The body is the cylinder and backbone of an air-driven sprue gripper on a robot arm. Heights are from its base, on the bore's axis.
- Piston: bore 20 mm, working from 18 to 50 high, where its front washer needs a floor. Its full-width rim ends 2.5 mm below the washer's face, at 46.5 with the jaws shut and the washer still 1 mm short of that floor, and the upper air port must open above the rim.
- Rod: 8 mm, in a bush 10 mm across and 12 long. Below the bush sits a 12 x 3 mm U-cup, changed from below with the bush left in.
- End cap: rim 20.9 mm across, from 2.6 to 4.4 high, on a 21 mm DIN 472 circlip. Its O-ring seals in the bore from 6 high.
- Two side plates: 36 wide, 2.5 thick, 20 apart inside, feet at 65. Each has two M5 screws, 15.5 apart at 70.5.
- Tool frame: four M5 screws, 30 x 16 apart, lower row at 24.5.
- M5 air fittings on one narrow side; adjustable 4 mm round switches.
- 8 bar, proof 12 bar; low mass. 6,000 a year.

The switches need grooves along the piston's travel, and an extrusion gives them for nothing. So the body is 6063-T6, 36 x 25 mm, with four C-slots 4.2 mm across, sawn to 74 mm and then bored and milled.

The wall between slot and bore is 2.2 mm. At 12 bar it sees 1.2 x 20 / (2 x 2.2) = 5.5 MPa.

From 64.8 mm up the head is milled to 20 mm thick, so that the plates lie flush with the wide faces. All bores open from below. A 20° cone, rounded into the bore, leads in the O-rings. The U-cup's groove lies behind a lip 0.7 mm high, over which it can be hooked out.

Mounting threads 30 mm apart leave only 0.5 mm to the side and 0.4 mm to the slot. Screws are therefore limited to 7.5 mm depth and 2.5 N m. The holes run through, so M4 bolts can be used as well.

The model, in CadQuery:

```python
"""Body."""

from math import radians, tan
import cadquery as cq

M5, M5_PITCH = 5, 0.8
M5_CORE = M5 - M5_PITCH
EDGE = 0.3  # lead-in of small holes and shaft ends
DEBURR = 0.15  # the mouth of a thread in a thin wall or plate
BODY_W, BODY_T, BODY_H, BODY_R = 36, 25, 74, 0.5
STEP_Z = 64.8
SLOT_D, SLOT_MOUTH, SLOT_SINK = 4.2, 3, 2.3  # C-slot for 4 mm round cylinder switches
SLOT_X = 10
MOUNT_X, MOUNT_ZS = 15, (24.5, 40.5)  # M5 in thin walls: screws go 7.5 deep and take 2.5 N m at most; M4 bolts pass right through
MOUNT_DEPTH = 10
PORT_ZS = (16, 47.5)  # M5 x 0.8 air ports: the lower shuts the jaws, the upper opens them
PORT_FULL_THREAD, ORIFICE_D = 4.5, 2  # ISO 16030, for the 4 mm stud of a fitting
PORT_THREAD = PORT_FULL_THREAD + 2 * M5_PITCH  # with the tap's lead
PORT_DEPTH = PORT_THREAD + 1.5 * M5_PITCH
FIX_X, FIX_Z = 7.75, 70.5
BORE_D, BORE_TOP = 20, 50  # H8
BORE_LEAD_ANGLE, BORE_LEAD_R = 20, 1  # ISO 3601-2 lead-in for the O-rings of piston and cap, rounded into the bore
CAP_SEAT_D, CAP_SEAT_TOP, LEAD_ANGLE = 21, 4.5, 30  # wider than both O-rings, which pass the circlip's groove untouched
CLIP_GROOVE_D, CLIP_GROOVE_W, CLIP_Z = 22, 1.1, 1.6  # DIN 472 for a bore of 21
GLAND_D, GLAND_W = 12, 3.5  # the rod seal's groove
GLAND_LIP_D, GLAND_LIP_H = 10.6, 1.5  # with the rod out, the seal is hooked out over this low lip and the bush stays in
BUSH_SEAT_D, BUSH_SEAT_CONE, ROD_HOLE_D = 10, 118, 8.4  # H7; the lip and a cone guide the bush in
BUSH_SEAT_DRILL, BUSH_RUN_OUT = 9.8, 0.5  # the reamer stops short of the floor
BORE_EDGE = 0.5
PLATE_T = 2.5
GAP = BODY_T - 2 * PLATE_T
BUSH_L = 12
GLAND_Z = BORE_TOP + GLAND_LIP_H
BUSH_Z = GLAND_Z + GLAND_W
BUSH_TOP = BUSH_Z + BUSH_L
LEAD_H = (CAP_SEAT_D - BORE_D) / 2 / tan(radians(BORE_LEAD_ANGLE))
MOUNTS = [(s * MOUNT_X, z) for z in MOUNT_ZS for s in (-1, 1)]


def turned(outline):
    """Revolves an outline of (radius, height) about Z."""
    return cq.Workplane("XZ").polyline(outline).close().revolve(360, (0, 0, 0), (0, 1, 0))


def body_section():
    """The extrusion, with a switch groove to each side of both wide faces."""
    return (
        cq.Workplane("XY")
        .box(BODY_W, BODY_T, BODY_H, centered=(True, True, False))
        .edges("|Z").fillet(BODY_R)
        .cut(cq.Workplane("XY").rarray(2 * SLOT_X, BODY_T - 2 * SLOT_SINK, 2, 2).circle(SLOT_D / 2).extrude(BODY_H))
        .cut(cq.Workplane("XY").rarray(2 * SLOT_X, BODY_T, 2, 2).rect(SLOT_MOUTH, 2 * SLOT_SINK).extrude(BODY_H))
    )


body = body_section().cut(
    cq.Workplane("XY", origin=(0, 0, STEP_Z))
    .pushPoints([(0, s * BODY_T / 2) for s in (-1, 1)])
    .rect(BODY_W, 2 * PLATE_T)
    .extrude(BODY_H)
)

# Cap seat, bore, the gland's lip, bush seat and rod hole, from below, each with its lead-in
cap, bore, lip, bush, drill, rod = (d / 2 for d in (CAP_SEAT_D, BORE_D, GLAND_LIP_D, BUSH_SEAT_D, BUSH_SEAT_DRILL, ROD_HOLE_D))
slope = tan(radians(LEAD_ANGLE))
body = body.cut(turned([
    (0, 0), (cap + BORE_EDGE, 0), (cap, BORE_EDGE / slope), (cap, CAP_SEAT_TOP), (bore, CAP_SEAT_TOP + LEAD_H),
    (bore, BORE_TOP), (lip + BORE_EDGE, BORE_TOP), (lip, BORE_TOP + BORE_EDGE / slope), (lip, BUSH_Z),
    (bush, BUSH_Z + (lip - bush) / tan(radians(BUSH_SEAT_CONE / 2))), (bush, BUSH_TOP - BUSH_RUN_OUT),
    (drill, BUSH_TOP - BUSH_RUN_OUT), (drill, BUSH_TOP), (rod, BUSH_TOP), (rod, BODY_H - EDGE), (rod + EDGE, BODY_H), (0, BODY_H),
]))
body = body.edges(cq.selectors.NearestToPointSelector((0, 0, CAP_SEAT_TOP + LEAD_H))).fillet(BORE_LEAD_R)

# Grooves for the circlip and the rod seal
for d, z, width in ((CLIP_GROOVE_D, CLIP_Z, CLIP_GROOVE_W), (GLAND_D, GLAND_Z, GLAND_W)):
    body = body.cut(cq.Workplane("XY", origin=(0, 0, z)).circle(d / 2).extrude(width))

# Mounting threads and the threads of the plates' screws, in both wide faces
for side in (-1, 1):
    middle = cq.Workplane(cq.Plane(origin=(0, 0, 0), xDir=(-side, 0, 0), normal=(0, side, 0)))
    body = (
        body.copyWorkplane(middle.workplane(offset=BODY_T / 2))
        .pushPoints(MOUNTS).hole(M5_CORE, BODY_T / 2)
        .pushPoints(MOUNTS).cskHole(M5, M5 + 2 * DEBURR, 90, MOUNT_DEPTH)
        .copyWorkplane(middle.workplane(offset=GAP / 2))
        .pushPoints([(s * FIX_X, FIX_Z) for s in (-1, 1)]).cskHole(M5, M5 + 2 * EDGE, 90, GAP / 2)
    )

ports = [(0, z) for z in PORT_ZS]
body = (
    body.copyWorkplane(cq.Workplane(cq.Plane(origin=(-BODY_W / 2, 0, 0), xDir=(0, -1, 0), normal=(-1, 0, 0))))
    .pushPoints(ports).cskHole(M5, M5 + 2 * EDGE, 90, PORT_THREAD)
    .pushPoints(ports).hole(M5_CORE, PORT_DEPTH)
    .pushPoints(ports).hole(ORIFICE_D, BODY_W / 2)
)

result = body
```
